- A screw draws this piece down; it then tips four levers, which raise a wafer chuck.
- Datum: a flat aluminium face at z = 0, and the screw's axis. Sizes are for mid-stroke; the travel is ±5.1.
- Guide: a bronze bore of Ø34, from z = 0 to 35.
- Levers: four round ends, Ø7 and 6 wide, touch from below at z = 13.5, 12 to 12.6 from the axis.
- Bronze nut: Ø16.04 for a press fit in 16, 13 long, its top at z = 29.5. An M10 screw runs through it and ends at z = 8.
- Anti-rotation roller on a 3 × 10 dowel, at z = 19.5 and 225°. The roller begins 17.5 from the axis.
- At the bottom of the travel, this piece must stop on the flat face.
- Force 280 N, speed 10 mm/s.
- Yearly need: 100.

The piece slides in bronze and is pressed on by four lever ends, so I turn it from 303 stainless, which needs no plating. The running face and the nut's seat are cut in one chucking, so screw and guide share an axis.

The body is 33.96 mm in diameter, 0.04 mm under its guide, and 16 mm long. That places its top flush with the nut, and at 34.6 mm still inside the guide at the top of the travel. The nut presses into a 16 mm bore, 13 mm deep, and rests on a 3 mm floor.

Below, a 15 mm foot reaches down 8.4 mm. At mid-stroke it stands 5.1 mm over the flat face, so it is the end stop. It clears the lever ends by 1 mm. On its 82 mm² the full 280 N makes 3.4 MPa, which aluminium bears easily.

An 11 mm bore lets the screw through. The dowel's hole is reamed 0.02 mm under size and grips 6.5 mm of its length.

The model, in build123d:

```python
"""Piston. Here z = 0 is the face that rests on the levers: at mid-stroke it lies at z = 13.5 from the brief's datum."""

import math
from build123d import *

UP = (0, 0, 1)
CUT = Mode.SUBTRACT


def polar(radius, angle, z=0):
    return (radius * math.cos(math.radians(angle)), radius * math.sin(math.radians(angle)), z)


PRESS = 0.02
Z_HALF = 5.1
LEVER_Z = 10
LEVER_BALL = 7
LIFT_Z = LEVER_Z + LEVER_BALL / 2
PISTON_D = 34
PISTON_H = 16
NUT_D = 16
NUT_H = 13
GUIDE_ANGLE, GUIDE_Z, GUIDE_ROLLER = 225, 6, (3, 7, 3)
LEAD_D = 10


def facing(at, way=UP, x=None):
    """The place at a point whose z axis looks the given way."""
    return Location(Plane(Vector(*at), x_dir=x, z_dir=way))


def bosses(d, points, way, length, mode=Mode.ADD):
    with Locations(*[facing(p, way) for p in points]):
        Cylinder(d / 2, length, align=(Align.CENTER, Align.CENTER, Align.MIN), mode=mode)


def holes(d, points, way, depth):
    bosses(d, points, way, depth, CUT)


def disc(d, z0, z1, mode=Mode.ADD):
    bosses(d, [(0, 0, z0)], UP, z1 - z0, mode)


with BuildPart() as piston:
    disc(PISTON_D - 0.04, 0, PISTON_H)
    chamfer(piston.edges().filter_by(GeomType.CIRCLE), 0.5)
    disc(NUT_D, PISTON_H - NUT_H, PISTON_H, CUT)
    disc(LEAD_D + 5, Z_HALF - LIFT_Z, 0)  # meets the flat face at the bottom of the travel
    disc(LEAD_D + 1, -LIFT_Z, PISTON_H, CUT)
    holes(GUIDE_ROLLER[0] - PRESS, [(0, 0, GUIDE_Z)], polar(1, GUIDE_ANGLE), PISTON_D)

result = piston.part
```
